This plate closes one side of a welded tool frame that a hydraulic cylinder passes through. Datum: midway between the jaw pivots, z up, y across the frame's thickness. The face plates' edges stand at x = 24 up to z = 32, then lean in 9° to a flange at z = 63. Their outer faces are at y = ±8.0 near the pivots and ±11.0 higher up. Each has a tab, 1.5 mm thick and 4 mm wide, at z = 3.5, between y = 6.5 and 8.0. A 15 mm cylinder moves between z = 22 and 38; its hose fittings, 5.2 mm wide, reach z = 53.8 in your plane. Beside it two guards of 1 mm sheet pass through your plane from z = 10.3 to 34.5; they lie against the face plates' insides, with their outer faces at y = ±9.5, and bend in under the cylinder below z = 20. During assembly a jaw 13.0 mm thick over its 15 mm pads slides in at z = 0. The tool's tips, 49 mm below the datum, take 100 N from any side. We need two a tool, 600 a year.

What is left after the cylinder's path is an arch: two legs and a crown. I cut it from 1.5 mm stainless 304 by laser, with a single 9° bend across both legs at z = 32 to follow the face plates.

The slot is 19.2 mm wide, 0.1 mm clear of the guard and 2.1 mm clear of the cylinder on each side, and reaches z = 55.5, above the hose fittings. The corners of the arch have 5 mm radii, so that they don't start cracks.

Below z = 9.5 the legs widen inward to meet the face plates where these step closer together. They stop at y = ±6.9, which leaves 13.8 mm for the 13.0 mm jaw to slide in. Small notches take the face plates' tabs and set the height for welding.

At 26 mm wide overall, the legs stand 2 mm proud of the upper face plates. That edge stiffens the frame and gives the weld a corner to lie in.

The part in build123d (millimetres):

```python
"""Side plate. An arch whose legs stand proud of the face plates as edge ribs.

Here x runs across the frame's thickness (the brief's y), y runs up from the pivots (its z),
and z points outward from the face plates' edges (its x = 24).
"""

from math import cos, radians, sin, tan
from build123d import *

JAW_T = 6
HOLDER_T = 3
SHIM_T = 0.5
JAW_PLAY = 0.01
PLATE_T = 1.5
FORK_Y = JAW_T / 2 + HOLDER_T + SHIM_T + JAW_PLAY
JOGGLE = 3
KNEE_Z = 32
KNEE_ANGLE = 9
FRAME_TOP = 63
SIDE_Y, SIDE_FOOT, SIDE_SLOT_FOOT, ARCH_Z, ARCH_R = 13, -1, 9.5, 55.5, 5
SIDE_SLOT_Y = FORK_Y + JOGGLE + 0.1
SIDE_LEG_SETBACK = 0.4  # the legs stand back from the fork, so that a jaw's pads pass between them on their way in
SIDE_LEG_Y = FORK_Y + SIDE_LEG_SETBACK
SIDE_UPPER_L = (FRAME_TOP - KNEE_Z - PLATE_T * sin(radians(KNEE_ANGLE))) / cos(radians(KNEE_ANGLE))
TAB_PLAY = 0.1
SIDE_TAB_Z = 3.5
SIDE_TAB_W = 4
GROOVE_W = 1.3


def polar(r, angle):
    return r * cos(radians(angle)), r * sin(radians(angle))


def outline(corners):
    """A flat shape through corners (x, y) or (x, y, radius)."""
    with BuildSketch() as shape:
        Polygon(*[c[:2] for c in corners], align=None)
        for x, y, *radius in corners:
            if radius:
                fillet(shape.vertices().sort_by_distance((x, y, 0))[0], radius[0])
    return shape.sketch


def both_sides(half):
    """Corners of a symmetric shape from those of its right half."""
    return half + [(-c[0], *c[1:]) for c in reversed(half) if c[0]]


def groove(r, z, depth, width=GROOVE_W):
    """Corners of a groove in a half section, rising in z; depth is + outward."""
    return [(r, z - width / 2), (r + depth, z - width / 2), (r + depth, z + width / 2), (r, z + width / 2)]


ARCH_TOP = (ARCH_Z - KNEE_Z) / cos(radians(KNEE_ANGLE))
SIDE_SLOPE = Pos(0, KNEE_Z, 0) * Rot(-KNEE_ANGLE, 0, 0)
SIDE_NOTCH = groove(SIDE_LEG_Y, SIDE_TAB_Z, PLATE_T + TAB_PLAY - SIDE_LEG_SETBACK, SIDE_TAB_W + 2 * TAB_PLAY)
SIDE_SLOT = [(SIDE_LEG_Y, SIDE_FOOT - 1), *SIDE_NOTCH, (SIDE_LEG_Y, SIDE_SLOT_FOOT, 1), (SIDE_SLOT_Y, SIDE_SLOT_FOOT, 0.8)]


def arch(foot, top):
    return outline(both_sides([(SIDE_SLOT_Y, foot), (SIDE_SLOT_Y, top, ARCH_R)]))


slope_y, slope_z = polar(SIDE_UPPER_L, -KNEE_ANGLE)
out_y, out_z = polar(PLATE_T, 90 - KNEE_ANGLE)
side_view = [(SIDE_FOOT, 0), (KNEE_Z, 0, PLATE_T), (KNEE_Z + slope_y, slope_z), (KNEE_Z + slope_y + out_y, slope_z + out_z),
             (KNEE_Z + PLATE_T * tan(radians(KNEE_ANGLE / 2)), PLATE_T, 2 * PLATE_T), (SIDE_FOOT, PLATE_T)]
with BuildPart() as plate:
    extrude(Plane.YZ * outline(side_view), SIDE_Y, both=True)
    extrude(outline(both_sides([*SIDE_SLOT, (SIDE_SLOT_Y, KNEE_Z + 2)])), 2 * PLATE_T, both=True, mode=Mode.SUBTRACT)
    extrude(SIDE_SLOPE * arch(0, ARCH_TOP), 2 * PLATE_T, both=True, mode=Mode.SUBTRACT)

result = plate.part
```
